- Holds a swinging camera head and turns with it about the roll axis.
- Datum: where swing and roll axes cross.
- The head is 54 mm high and sweeps a 47 mm radius. Its lens bezel reaches 39.5 ahead and needs guarding.
- Above and below: bearings 20 × 27 × 4 from 32 mm, lip seals 16 × 22 × 3 from 28.8 mm.
- Upper gears span 36.5 to 40.5 mm, in sealed space. Idler pins, 4 mm, stand 27.3 and 48.3 behind; a 16 × 46 mm motor hangs at 65.8, its face 29 up, from a plate 18 × 33 × 2 mm with M2.5 screws 12.5 to each side.
- Lower cheek: a stop pin, 3 mm, stands 17 behind and runs in a groove of the head. A Hall switch, 4 × 6.5 mm, sits 22 behind and 10 to the right, and reads the head's magnet through 1 mm of wall.
- Rear: a hub's flange at 99 behind. Its spigot reaches 20 mm forward, 68 mm wide, the last 6 mm 66 wide with an O-ring. Four radial M3 threads at 88, 22 degrees off horizontal.
- Load: 191 N on one tip. Sewage.
- 150 a year.

Bearing seats in both cheeks must share one axis, square to the rear bore, so the fork is milled from one block of 6061.

The gap is 56 mm high, 1 mm more than the head on each side, and reaches 52 mm back, 5 mm clear of its sweep. The cheeks run 52 mm forward, so their tips stand 12.5 mm ahead of the bezel.

Each cheek is 13 mm thick. A 5.5 mm pocket outside takes the gears above and the leads below, under a cover on an O-ring. A landing on one tip bends the 7.5 mm floor behind the head: 191 N × 104 mm / 656 mm³ = 30 MPa.

Ahead of each lip seal the hole narrows to 16.4 mm, which keeps stones off the lip. The rear is round, 96 mm, flattened above and below, with a stepped bore for the hub. The smaller step lets the O-ring pass the screw holes untouched.

The model, in build123d:

```python
"""Fork."""

from math import cos, radians, sin
from build123d import *

SIDES = (-1, 1)  # left and right, or below and above; ahead is -x
LEAD_IN = 0.5
PRESS = 0.02
SLIP = 0.01  # an H7 seat, into which a bearing's standing ring slides
PITCH = {1.6: 0.35, 2: 0.4, 2.5: 0.45, 3: 0.5, 4: 0.7, 5: 0.8, 6: 1, 8: 1.25}
CLEARANCE = {1.6: 1.8, 2: 2.4, 2.5: 2.9, 3: 3.4, 4: 4.5, 5: 5.5}
SUNK_HEAD = 2.24  # ISO 10642, head over thread
GROOVE = {2: (2.7, 1.5), 1.5: (2, 1.1)}  # O-ring cord: width and depth of its face groove


def ring(radius, angles):
    return [(radius * cos(radians(a)), radius * sin(radians(a))) for a in angles]


def both(points):
    """Points and their mirror images about the first coordinate's axis."""
    return [(u, s * v) for u, v in points for s in SIDES]


SWING_MOTOR = dict(d=16, length=46, pilot=7, shaft=3, out=11, screws=ring(5.5, (90, 270)), thread=1.6)
ROLL_FLANGE = 5
ROLL_GAP = 1
ROLL_SPIGOT_D = 68
ROLL_SPIGOT_L = 20
ROLL_NOSE_D = 66
ROLL_NOSE_L = 6
PLUG_WAY_D = 10  # passes a six-pole JST GH plug
SWING_X, FORK_W, FORK_TOP, FORK_GAP, FORK_NOSE, FORK_TIP, FORK_SHOULDER = -105, 70, 41, 28, -52, 8, 6
FORK_BASE, FORK_ROUND, FORK_ROUND_D, FORK_EDGE = 52, 77, 96, 3
FORK_REAR = -SWING_X - ROLL_GAP - ROLL_FLANGE
FORK_SCREW_X, FORK_SCREW_ANGLES, FORK_SCREW_SINK = 88, (22, 158, 202, 338), 2
FORK_PANEL, FORK_PANEL_X, FORK_PANEL_DEPTH = (19, 44), 64.5, 3
CHEEK_FLOOR = 35.5
CHEEK_POCKET_R = 18.5
CHEEK_POCKET_REAR = 76
SWING_PLATE_Z = 29
FORK_CAVITY_X, FORK_CAVITY_W, FORK_CAVITY_Z = 56, 32, (-28, 24)
SWING_MODULE, SWING_TEETH, SWING_IDLER_TEETH, SWING_PINION_TEETH = 0.7, 48, 30, 20
SWING_PLATE_SCREW_Y = 12.5
SWING_IDLERS = [SWING_MODULE * (SWING_TEETH + k * SWING_IDLER_TEETH) / 2 for k in (1, 3)]
SWING_MOTOR_X = SWING_IDLERS[1] + SWING_MODULE * (SWING_IDLER_TEETH + SWING_PINION_TEETH) / 2
CHEEK_SCREWS = [(-24.5, 0)] + both([(20, 25), (70, 25)])
TRUNNION_TRACK_D = 16
TRUNNION_SEAL_D = 22
TRUNNION_SEAL_AT = 28.8
SWING_BEARING_D = 27
SWING_BEARING_AT = 32
STOP_R = 17
SWING_HOME_AT = (22, 10)
HALL_D = 4
HALL_L = 6.5
WAYS = {"+X": (1, 0, 0), "-X": (-1, 0, 0), "+Y": (0, 1, 0), "-Y": (0, -1, 0), "+Z": (0, 0, 1), "-Z": (0, 0, -1)}
DOWN = (Align.CENTER, Align.CENTER, Align.MAX)
CENTRE = [(0, 0)]


def at_x(x):
    return Plane.YZ.offset(x)


def at_y(y):
    return Plane.XZ.offset(-y)


def at_z(z):
    return Plane.XY.offset(z)


def spots(way, level, points=CENTRE):
    """Places on the face that looks along way; points give the other two coordinates."""
    k = "XYZ".index(way[1])
    return [Location(Plane((*p[:k], level, *p[k:]), x_dir=(0, 0, 1) if k == 0 else (1, 0, 0), z_dir=WAYS[way])) for p in points]


def holes(places, d, depth):
    with Locations(*places):
        Cylinder(d / 2, depth, align=DOWN, mode=Mode.SUBTRACT)


def mouths(places, d, size=LEAD_IN):
    with Locations(*places):
        Cone(d / 2, d / 2 + size, size, align=DOWN, mode=Mode.SUBTRACT)


def seats(places, d, depth, lead_in=LEAD_IN):
    holes(places, d, depth)
    mouths(places, d, lead_in)


def tapped(places, thread, depth):
    """A blind thread, and the tap drill's run-out under it."""
    holes(places, thread, depth)
    holes(places, tap_drill(thread), depth + 2 * PITCH[thread])


def tap_drill(thread):
    return round(thread - PITCH[thread] + 0.001, 2 if thread < 3 else 1)


def oblong(u0, u1, v0, v1, radius=0):
    """A rectangle between its edges."""
    with BuildSketch() as shape:
        with Locations(((u0 + u1) / 2, (v0 + v1) / 2)):
            RectangleRounded(u1 - u0, v1 - v0, radius) if radius else Rectangle(u1 - u0, v1 - v0)
    return shape.sketch


def polygon(points, radius=0):
    with BuildSketch() as shape:
        with BuildLine():
            Polyline(*points, close=True)
        make_face()
        if radius:
            fillet(shape.vertices(), radius)
    return shape.sketch


def symmetric(points):
    return points + [(u, -v) for u, v in reversed(points)]


def raised(plane, sketch, amount, mode=Mode.ADD):
    extrude(plane * sketch, amount, dir=plane.z_dir, mode=mode)


def sunk(plane, sketch, amount):
    raised(plane, sketch, amount, Mode.SUBTRACT)


def cord_groove(plane, track, cord, way=-1):
    """A face groove for an O-ring whose middle follows the track's edge."""
    width, depth = GROOVE[cord]
    line = track.face().outer_wire()
    sunk(plane, Face(line.offset_2d(width / 2), [line.offset_2d(-width / 2)]), way * depth)


def corners(sketch, test):
    return [v for v in sketch.vertices() if test(v.X, v.Y)]


def cheek_pocket(grow=0):
    radius = CHEEK_POCKET_R + grow
    with BuildSketch() as pocket:
        Circle(radius)
        add(oblong(0, CHEEK_POCKET_REAR + grow, -radius, radius))
        fillet(corners(pocket, lambda x, y: x > radius), 9.5 + grow)
    return pocket.sketch


def cheek_track():
    return cheek_pocket(2.3)


def fork_screws(radius):
    return [Rot(a, 0, 0) * spots("+Y", radius, [(FORK_SCREW_X, 0)])[0] for a in FORK_SCREW_ANGLES]


half, plate = FORK_W / 2, (SWING_MOTOR_X - 9.2, SWING_MOTOR_X + 9.2, -16.7, 16.7)
with BuildPart() as part:
    with BuildSketch(at_z(-FORK_TOP)) as plan:
        add(polygon(symmetric([(FORK_NOSE, FORK_TIP), (FORK_SHOULDER, half), (FORK_ROUND, half)])))
        fillet(corners(plan, lambda x, y: x < FORK_NOSE + 1), 4)
    extrude(amount=2 * FORK_TOP, dir=(0, 0, 1))
    chamfer([e for e in part.edges().filter_by(Axis.X) if abs(e.center().Y) > half - 1], FORK_EDGE)
    with BuildSketch(at_x(FORK_ROUND)):
        Circle(FORK_ROUND_D / 2)
        Rectangle(FORK_ROUND_D, 2 * FORK_TOP, mode=Mode.INTERSECT)
    extrude(amount=FORK_REAR - FORK_ROUND)
    sunk(at_y(half), oblong(2 * FORK_NOSE, FORK_BASE, -FORK_GAP, FORK_GAP, 6.5), FORK_W)
    seats(spots("+X", FORK_REAR), ROLL_SPIGOT_D, ROLL_SPIGOT_L - ROLL_NOSE_L, 1)
    seats(spots("+X", FORK_REAR - ROLL_SPIGOT_L + ROLL_NOSE_L), ROLL_NOSE_D, ROLL_NOSE_L + 1, 0.7)
    sunk(at_x(FORK_CAVITY_X), oblong(-FORK_CAVITY_W / 2, FORK_CAVITY_W / 2, *FORK_CAVITY_Z, 6.5), FORK_REAR)
    for s, way in zip(SIDES, ("-Z", "+Z")):
        with BuildSketch(at_y(s * half)):
            with Locations((FORK_PANEL_X, 0)):
                RectangleRounded(*FORK_PANEL, 4.5)
        extrude(amount=s * FORK_PANEL_DEPTH, mode=Mode.SUBTRACT)
        sunk(at_z(s * CHEEK_FLOOR), cheek_pocket(), s * FORK_TOP)
        cord_groove(at_z(s * FORK_TOP), cheek_track(), 1.5, -s)
        seats(spots(way, s * CHEEK_FLOOR), SWING_BEARING_D + SLIP, CHEEK_FLOOR - SWING_BEARING_AT, 0.3)
        seats(spots(way, s * SWING_BEARING_AT), TRUNNION_SEAL_D, SWING_BEARING_AT - TRUNNION_SEAL_AT)
        holes(spots(way, s * TRUNNION_SEAL_AT), TRUNNION_TRACK_D + 0.4, TRUNNION_SEAL_AT - FORK_GAP)  # keeps stones off the lip
        tapped(spots(way, s * FORK_TOP, CHEEK_SCREWS), 2.5, 5)
    sunk(at_z(SWING_PLATE_Z), oblong(*plate, 8), CHEEK_FLOOR - SWING_PLATE_Z)
    holes(spots("+Z", SWING_PLATE_Z, [(SWING_MOTOR_X, 0)]), SWING_MOTOR["d"] + 0.5, 6)
    holes(spots("+Z", SWING_PLATE_Z, both([(SWING_MOTOR_X, SWING_PLATE_SCREW_Y)])), 2.5, 7)
    seats(spots("+Z", CHEEK_FLOOR, [(x, 0) for x in SWING_IDLERS]), 4 - PRESS, 5.6, 0.3)
    holes(spots("-Z", -CHEEK_FLOOR, [(SWING_MOTOR_X, 0)]), PLUG_WAY_D, 8)
    holes(spots("-Z", -CHEEK_FLOOR, [SWING_HOME_AT]), HALL_D + 0.1, HALL_L)
    seats(spots("-Z", -CHEEK_FLOOR, [(STOP_R, 0)]), 3 - PRESS, CHEEK_FLOOR - FORK_GAP, 0.3)
    seats(fork_screws(FORK_ROUND_D / 2), CLEARANCE[3], FORK_ROUND_D / 2 - ROLL_SPIGOT_D / 2 + 1, (SUNK_HEAD * 3 - CLEARANCE[3]) / 2 + FORK_SCREW_SINK)

result = part.part
```
